Cables in an EDM machine run along bare sheet walls in the electrical cabinet, the oil unit, a box on the work tank and the control panel. They need something to be tied to.

- One part for all ten places in the machine, 500 a year.
- In nine places it stands on a flat wall of painted sheet steel.
- In the control panel it spans from side wall to side wall, 468.2 mm inside, and is held by its ends.
- Bundles measure up to 18 mm across. They may pass in front of the part or on either side of it.
- The fitter chooses where to tie, so fixing points are wanted along most of the length.
- Load: the weight of the cables and the pull of the ties.
- Some places see oil mist. In the box on the work tank, most of the part stands in mineral oil when the tank is full.
- Edges must not cut cable jackets.

The control panel sets the length. At 468.2 mm the rail just fills the space between its side walls and is welded there by its ends. Elsewhere it is welded on by its long edge, and the same length serves.

It is a flat strip of 3.04 mm S235, 20 mm wide, laser-cut. Flat, it offers the free edge and both faces to the cables, and it needs no bending at 500 pieces a year. All edges, those of the slots too, are broken by 0.5 mm before welding; the program draws them sharp. Powder draws back from a sharp edge and would not make it safe for the jackets. The rail is powder-coated after welding, against oil and oil mist.

Twelve slots, 12 x 5 mm, lie 36 mm apart. Between the outer slots no point is more than 18 mm from the middle of one. They sit in the middle of the width. This leaves 7.5 mm of steel for the tie to go round and keeps the slots 7.5 mm away from the weld. The two free corners are rounded to 3 mm so that cables do not catch on them.

The part in FreeCAD (millimetres):

```python
"""Tie rail. A slotted strip, welded on by its edge at y = 0, or by its ends between the sides of the control panel (the console)."""

import FreeCAD as App
import Part
from FreeCAD import Vector

SKIN = 1.9  # walls of the control panel, 14 gauge
PLATE = 3.04  # the rail, 11 gauge
CONSOLE_HALF = 236
TIE_RAIL = dict(length=2 * (CONSOLE_HALF - SKIN), w=20, slot=(12, 5), slots=(12, 36))


def row(count, pitch, middle=0):
    return [middle + (k - (count - 1) / 2) * pitch for k in range(count)]


def upright(shape):
    """The edges parallel to z."""
    return [e for e in shape.Edges if abs(e.Vertexes[0].Z - e.Vertexes[-1].Z) > 1]


length, w = TIE_RAIL["length"], TIE_RAIL["w"]
rail = Part.makeBox(length, w, PLATE, Vector(-length / 2, 0, -PLATE / 2))
rail = rail.makeFillet(3, [e for e in upright(rail) if e.CenterOfMass.y > w / 2])

# One slot, longer than the plate is thick, repeated along the rail
u, v = TIE_RAIL["slot"]
slot = Part.makeBox(u, v, PLATE + 2, Vector(-u / 2, (w - v) / 2, -PLATE / 2 - 1))
slot = slot.makeFillet(2, upright(slot))

result = rail.cut([slot.translated(Vector(x, 0, 0)) for x in row(*TIE_RAIL["slots"])])
Part.show(result)
```
